The rear of a research rover needs a broad upper guard that also carries a small cover plate. Sizes are in mm from the vehicle's middle and from the front end of the guard's seat.

- Two horizontal steel tubes, 40 square, carry it. They are centred at ±90 across, and their flat tops form the seat. The tubes end 102 back from the datum.
- The guard is welded to them. Its rear face may stand no more than 110 back, as a stronger bumper lower down must strike first.
- It should protect at least 900 of width and 100 of height.
- The cover plate's standoffs take M5 screws from below, at ±300 across, 29 and 77 back.
- Someone may push down on an outer corner with 300 N.
- People handle its edges. It lives outdoors. Ten are needed a year.

A flat sheet this wide would sag at its ends. I fold 2 mm S235 into an angle, 106 mm deep on top and 126 mm high behind, so the face acts as a beam for the top.

A 300 N push at the end acts about 390 mm outside the supporting tube, which is 117 N m. The folded section has a modulus of roughly 8,500 mm³, so straight bending gives about 14 MPa, and the skew bending of an angle raises that to about 17 MPa. That holds for a push over the rear wall. At the top's front corner, 350 mm outside the tube, the same push also twists the open angle with 300 N × 105 mm, or 31.5 N m. With the sheet alone, the corner would sink by about 24 mm, and the sheet there would bend at about 225 MPa (3F/t²), against a yield of 235 MPa. So a 40 × 4 mm flat bar of S235 stands on edge under the front edge on each side. It is welded to the sheet and to the tube's side, and ends 10 mm short of the guard's end with its lower corner rounded. With 105 N m on 1,067 mm³, the bar alone carries the push at about 98 MPa, and bends by about 1 mm. The tubes stop 2 mm short of the rear wall, which leaves room for the 2 mm inside bend.

The guard is 920 mm wide at the top and slopes out to 1,000 mm lower down, with rounded lower corners. The top's two front corners are rounded to 8 mm in the blank, as square points of 2 mm steel could cut a hand. Four 5.5 mm holes take the cover's screws. Mild steel folds easily and welds straight to the tubes. It is painted with them after welding, as bare it would rust outdoors. The blank's edges are brushed before bending, to a 0.3 mm break, because the part is too large to tumble. The bars get the same break before they are welded on.

CAD program (CadQuery, mm):

```python
"""Tail bumper."""

import cadquery as cq

CLEAR = {3: 3.4, 4: 4.5, 5: 5.5, 6: 6.6, 8: 9, 10: 11, 12: 12.5, 16: 17}
SKIN = 2
EDGE_BREAK = 0.3  # on cut edges that a hand meets: plates are routed, small pieces tumbled, large folded ones brushed by hand
BUMPER_U = 346
TAIL_U, TAIL_W, TAIL_WIDE, TAIL_H, TAIL_SLOPE = 240, 920, 1000, 126, 80
TAIL_L = BUMPER_U - TAIL_U
TAIL_SCREWS = [(u, y) for u in (-24, 24) for y in (-300, 300)]
TAIL_CORNER = 8  # of the top's front corners, which a hand meets
TAIL_BAR, TAIL_BAR_R = (40, 4), 12  # height and thickness of the bars under the front edge, and their lower outer corner
TAIL_BAR_X, TAIL_BAR_Y = 4 - TAIL_L / 2, (110.5, TAIL_W / 2 - 10)  # 2 behind the edge, for the weld; from beside the tube to near the end


def about_y(half):
    """A whole outline from its half at +x."""
    return half + [(-x, y) for x, y in reversed(half)]


def tail_bar(side):
    """Carries a push on the top's front corner to the side of the tube, to which it is welded."""
    (high, thick), (near, far) = TAIL_BAR, TAIL_BAR_Y
    low = -SKIN - high
    return (
        cq.Workplane("YZ")
        .workplane(offset=TAIL_BAR_X)
        .polyline([(side * near, -SKIN), (side * far, -SKIN), (side * far, low), (side * near, low)])
        .close()
        .extrude(thick / 2, both=True)
        .edges(cq.selectors.NearestToPointSelector((TAIL_BAR_X, side * far, low)))
        .fillet(TAIL_BAR_R)
        .faces("|X")
        .edges()
        .chamfer(EDGE_BREAK)
    )


def make_tail_bumper():
    """The origin is the middle of the top face, 53 behind the front end of the seat and 2 above it; x runs to the rear."""
    rear, bend = TAIL_L / 2, 2 * SKIN  # bend: the outer radius of the fold
    sheet = (
        cq.Workplane("XZ")
        .moveTo(rear, -TAIL_H)
        .lineTo(rear, -bend)
        .tangentArcPoint((rear - bend, 0), relative=False)
        .lineTo(-rear, 0)
        .lineTo(-rear, -SKIN)
        .lineTo(rear - bend, -SKIN)
        .tangentArcPoint((rear - SKIN, -bend), relative=False)
        .lineTo(rear - SKIN, -TAIL_H)
        .close()
        .extrude(TAIL_WIDE / 2, both=True)
    )
    shape = (
        cq.Workplane("YZ")
        .polyline(about_y([(TAIL_WIDE / 2, -TAIL_H), (TAIL_WIDE / 2, -TAIL_SLOPE), (TAIL_W / 2, -12), (TAIL_W / 2, 1)]))
        .close()
        .extrude(TAIL_L, both=True)
        .edges("|X")
        .edges(">>Z[1]")
        .fillet(20)
        .edges("|X and <Z")
        .fillet(8)
    )
    part = sheet.intersect(shape).edges("|Z and <X").fillet(TAIL_CORNER)

    # the cut edges along both faces, without those across the thickness and the lines of the bend
    part = (
        part.edges()
        .filter(lambda e: e.Length() > SKIN + 0.01 and abs(e.Length() - TAIL_W) > 0.01)
        .chamfer(EDGE_BREAK)
    )

    part = part.faces(">Z").workplane(origin=(0, 0, 0)).pushPoints(TAIL_SCREWS).hole(CLEAR[5])
    for side in (-1, 1):
        part = part.union(tail_bar(side))
    return part


result = make_tail_bumper()
```
